Two screwdriver ways in the cast elbow of a robot arm need closing after assembly. Each way is a 10.6 mm hole that widens to a 12.5 mm seat, with a flat ledge between the two. Take the ledge as datum. On the hole's axis the painted outer skin lies 6.4 mm above it, and the skin slopes at 40° to the ledge. The elbow is hollow and its wall 4.5 mm thick, so the ledge runs only about half-way round, on the side where the skin is lowest; on the other side the seat opens into the hollow. The two ways are mirror images, and one plug should fit both. It must keep out dust and splashes (IP54), carry no load, finish within 1 mm of the skin and match white paint. A fitter must be able to pull it out and put it back when the forearm comes off. We need 2,000 a year.

A soft plug that seals by its own squeeze needs no thread or glue and comes out again. I cut it from white silicone cord of 13 mm, so there is no mould to pay for. In the 12.5 mm seat it is squeezed by 0.5 mm on the diameter. The square end stops on the ledge, which is (12.5 − 10.6) / 2 = 0.95 mm wide and lies under the plug's short side only. The long side is held by the seat's grip alone, over 4.5 / cos 40° = 5.9 mm of wall, so the fitter presses on the middle, where the push doesn't tip the plug, and stops when it is flush.

The other end is cut at 40°, 6.4 mm up at the middle, so the length runs from about 1 mm on the short side to 11.9 mm on the long one. Because the body is round and the cut is flat, the same plug turns to suit either way.

Squeezing lengthens the rubber by up to (13 / 12.5)² = 1.08. Measured square to the skin, it then stands out 0.4 mm at the middle and 0.9 mm at the long side.

The model, in OpenSCAD:

```openscad
// Short way plug.

$fn = 96;

WAY_PLUG_D = 13;

// A plug in the elbow's back, cut to the slant of the skin.
length = 6.4;  // at its middle
slant = 40;

module way_plug(length, slant) {
    cut = 3 * WAY_PLUG_D;

    difference() {
        cylinder(d = WAY_PLUG_D, h = 3 * length);
        translate([0, 0, length])
            rotate([0, -slant, 0])
                translate([-cut / 2, -cut / 2, 0])
                    cube(cut);
    }
}

way_plug(length, slant);
```
